It closes the front of a camera tube on an inspection robot and holds the glass that the camera looks through.

- Tube: stainless steel 304, 118 mm outside, M114 × 1.5 inside. The thread starts 4 mm from the end and stops at 18; the 4 mm before it are a plain land, 114.2 across, for an O-ring 110 × 2.
- Glass: either a plain disc 96 × 8 mm, or a stepped one whose front, 83.6 across and 4 high, must lie flush with the outside so that a wiper can cross it.
- Clear view: at least 80 mm.
- The glass is cemented; the path through the cement must be at least 10 mm.
- A water test at 10.5 bar pushes the glass outward.
- Thread engagement: at least five turns and 8 mm.
- It is removed for service with a hook spanner, outdoors, after years in rain.
- 100 a year.

Pressure pushes outward, so the glass goes in from behind and rests on a lip; the cement only seals. The load is 1.05 × π × 48² = 7.6 kN. The lip is 4 thick and reaches in 6 mm, to an 84 mm opening. It bends at about 32 MPa.

Cement lies along 6 mm of lip and 8 mm of the glass's edge, a path of 14. Because the lip is 4 thick, the stepped glass comes level with the front face, and one cap serves both kinds.

The flange is 12 long and 118 across, flush with the tube. Behind it come a 3 mm groove for the O-ring and 14 mm of thread, of which about 12 engage.

Everything is round, so it is turned from 304, which stays bright in rain. The thread must be greased, as stainless can seize on stainless. Two 4 mm holes in the flange's side take the spanner.

The part in CadQuery (millimetres):

```python
"""Window cap. Its outer face lies at z = 0 and the tube's end at z = 12; z points into the tube."""

import cadquery as cq

SIDES = (-1, 1)
CAMERA_D = 118
CAMERA_ENDS = (-125, 130)
TUBE_ENDS = (-113, 124)
CAMERA_WINDOW = 84
CAP_FLANGE = TUBE_ENDS[0] - CAMERA_ENDS[0]
CAMERA_THREAD = 114
CAP_SPIGOT_L = 17


def half_section(points):
    """The half section of a turned piece, as (radius, z); a third value chamfers that corner."""
    out = []
    for k, p in enumerate(points):
        here = cq.Vector(*p[:2])
        near = (points[k - 1], points[(k + 1) % len(points)])
        out += [here + (cq.Vector(*q[:2]) - here).normalized() * p[2] for q in near] if len(p) > 2 else [here]
    return cq.Workplane("XZ").polyline([(v.x, v.y) for v in out]).close()


def window_cap(d, thread, window, pane, flange, lip):
    """A threaded cap whose pane is cemented in from behind."""
    r, end, seat = thread / 2, flange + CAP_SPIGOT_L, lip + 8.5
    return half_section([(window / 2, 0, 0.6), (d / 2, 0, 0.8), (d / 2, flange, 0.3), (r - 1.5, flange), (r - 1.5, flange + 3), (r, flange + 3), (r, end, 1.1),
                         (r - 4, end, 0.5), (r - 4, seat), (pane / 2 + 0.2, seat, 0.4), (pane / 2 + 0.2, lip), (window / 2, lip)]).revolve(360, (0, 0, 0), (0, 1, 0))


cap = window_cap(CAMERA_D, CAMERA_THREAD, CAMERA_WINDOW, 96, CAP_FLANGE, 4)
for s in SIDES:  # for a hook spanner
    cap = cap.cut(cq.Workplane("XZ", origin=(0, s * CAMERA_D / 2, CAP_FLANGE / 2)).circle(4 / 2).extrude(s * 3))

result = cap
```
